Design the crosspiece that ties a hydraulic rod to the two jaws of a subsea gripper. The datum is the point midway between two parallel 11 mm pins, which lie 16 mm either side of the rod's axis. The middle of each pin is held in your part, and the jaw heels swing round it with pockets 23 mm wide.

The 25 mm rod comes from behind. Its end carries a tongue 15.9 mm wide, measured along the pins, and 2.2 mm high, with its flat top 10.5 mm behind the datum. An M12 bolt comes from the front with 60 kN of preload. It has a 12.42 mm shank and a 17.5 mm collar, whose underside sits 3 mm ahead of the datum.

Normally each pin takes half of an 18.5 kN pull as the jaws close, or of a 28.7 kN push as they open, but one may take it all. The part is open to silt and sea water. Quantity: 30 a year.

One pin taking the whole pull or push is the case to design for, since it bends the plate as well as loading the ear. The plate is milled from martensitic stainless, EN 1.4418, bought at 700 MPa yield.

It is 21.6 mm thick, which leaves 0.7 mm each side in the heel pockets. Each ear has a 9 mm radius round its 11 mm reamed bore, so 3.5 mm of wall remains on the outside. Half the pull through that wall is 9,250 / (3.5 × 21.6) = 122 MPa on average. The push presses the pin back toward the rod instead. Level with the rod's edge, just over 6 mm of steel behind the bore takes it in shear: 28,700 / (6 × 21.6) = 221 MPa on average, where the steel yields in shear at about 400 MPa. The stress peaks at the mouth of the bore, which may bed in.

A web ties the ears together in front, and the bolt's collar is sunk into it in an 18.5 mm seat. The seat leaves only 1.55 mm of web on each side, and at mid-thickness 1.9 mm between its corner and each pin's bore. Below the collar 13.5 mm of steel is clamped. Fillets of 5.5 mm join web and ears. The slot at the back is 16 mm wide and only 2 mm deep, so the tongue bears on its floor and stops the plate turning.

The part in CadQuery (millimetres):

```python
"""Actuation plate. Origin midway between its pins, which lie along Z; X points to the rod."""

from math import asin, atan2, cos, degrees, hypot, radians, sin, sqrt
import cadquery as cq

DRIVE_Z = 16
EDGE = 0.5
TONGUE_W = 16
PLATE_W, EAR_R, PLATE_BACK, PLATE_SLOT_DEPTH = 21.6, 9, 12.5, 2
PLATE_FRONT, PLATE_FILLET, PLATE_CORNER_R, PLATE_CORNER_Z = -7, 5.5, 4, 10  # the web ties the ears together beside the bolt's collar
PLATE_SEAT, PLATE_SEAT_D, PLATE_HOLE = -3, 18.5, 12.5
DRIVE_PIN_D = 11


def polar(r, angle, about=(0, 0)):
    return about[0] + r * cos(radians(angle)), about[1] + r * sin(radians(angle))


fillet_x = PLATE_FRONT - PLATE_FILLET
fillet_y = DRIVE_Z - sqrt((EAR_R + PLATE_FILLET) ** 2 - fillet_x ** 2)
corner_x = PLATE_BACK - PLATE_CORNER_R

ear = (0, DRIVE_Z)
fillet = (fillet_x, fillet_y)
corner = (corner_x, PLATE_CORNER_Z)

# directions in which the ear meets the fillet, and the ear and corner meet their tangent
fillet_angle = degrees(atan2(DRIVE_Z - fillet_y, -fillet_x))
drop = PLATE_CORNER_Z - DRIVE_Z
tangent_angle = (
    90 + degrees(atan2(drop, corner_x)) - degrees(asin((EAR_R - PLATE_CORNER_R) / hypot(corner_x, drop)))
)

# one ear and half the web, mirrored
plate = (
    cq.Workplane("XY")
    .workplane(offset=-PLATE_W / 2)
    .moveTo(PLATE_FRONT, 0)
    .lineTo(PLATE_FRONT, fillet_y)
    .threePointArc(polar(PLATE_FILLET, fillet_angle / 2, fillet), polar(PLATE_FILLET, fillet_angle, fillet))
    .threePointArc((0, DRIVE_Z + EAR_R), polar(EAR_R, tangent_angle, ear))
    .lineTo(*polar(PLATE_CORNER_R, tangent_angle, corner))
    .threePointArc(polar(PLATE_CORNER_R, tangent_angle / 2, corner), (PLATE_BACK, PLATE_CORNER_Z))
    .lineTo(PLATE_BACK, 0)
    .close()
    .extrude(PLATE_W)
    .mirror("XZ", union=True)
    .faces("|Z")
    .edges()
    .chamfer(EDGE)
)

# drive pin holes, countersunk from both sides
for side in (">Z", "<Z"):
    plate = (
        plate.faces(side)
        .workplane(origin=(0, 0, 0))
        .pushPoints([(0, DRIVE_Z), (0, -DRIVE_Z)])
        .cskHole(DRIVE_PIN_D, DRIVE_PIN_D + 2 * EDGE, 90)
    )

# bolt hole with its seat
plate = (
    plate.copyWorkplane(cq.Workplane("ZY", origin=(-EAR_R, 0, 0)))
    .cboreHole(PLATE_HOLE, PLATE_SEAT_D, EAR_R + PLATE_SEAT)
    .copyWorkplane(cq.Workplane("ZY", origin=(PLATE_SEAT, 0, 0)))
    .cskHole(PLATE_HOLE, PLATE_HOLE + 2 * EDGE, 90)
)

# slot for the tongue
slot = cq.Workplane("XY", origin=(PLATE_BACK, 0, 0)).box(2 * PLATE_SLOT_DEPTH, 4 * DRIVE_Z, TONGUE_W)

result = plate.cut(slot)
```
